Chips must stay out of the 34 mm opening in the top face of a gripper's aluminium body, where a steel wedge rises to 0.5 mm below the face. Three M3 countersunk screws, with 6.72 mm heads, go into threads on a 40 mm circle whose mouths are opened to 4.6 mm. Three jaws slide past: their low noses run 0.3 mm under the face, and their shoulders, 1.5 mm above it, come in to 27 mm from the centre, and the finger carriers on top of them to 19 mm. The shop is dry but parts may arrive wet with coolant, and 400 covers are made a year.

The wedge and the jaws' noses pass close below, so the cover has to lie flat on the face with nothing reaching down. A plain disc does it, laser-cut from 1.2 mm stainless sheet, which needs no coating against coolant. It is then countersunk and tumbled.

Its diameter is 53 mm, which leaves 0.5 mm to the jaws' shoulders when they are closed. Its top lies 0.3 mm below the finger carriers, which pass over it.

The sheet is thinner than a screw's head, which is 1.86 mm deep. Each hole is therefore 5 mm wide with a 90° countersink to 6.72 mm. The head bears on a cone 0.86 mm deep, and its tip reaches on into the opened mouth of the thread, so the screws end flush.

The model, in CadQuery:

```python
"""Cover disc."""

from math import cos, radians, sin
import cadquery as cq

FLAT_ANGLES = (30, 150, 270)
DISC_D, DISC_T = 53, 1.2
DISC_SCREW_R = 20
DISC_SCREW_M = 3
DISC_HOLE_D = 5
SUNK_HEAD = {3: (6.72, 2), 5: (11.2, 3)}


def polar(r, angle):
    a = radians(angle)
    return (r * cos(a), r * sin(a))


def ring_of(r, angles):
    return [polar(r, a) for a in angles]


result = (
    cq.Workplane("XY")
    .circle(DISC_D / 2)
    .extrude(DISC_T)
    .faces(">Z")
    .workplane(origin=(0, 0, DISC_T))
    .pushPoints(ring_of(DISC_SCREW_R, FLAT_ANGLES))
    .cskHole(DISC_HOLE_D, SUNK_HEAD[DISC_SCREW_M][0], 90)
)
```
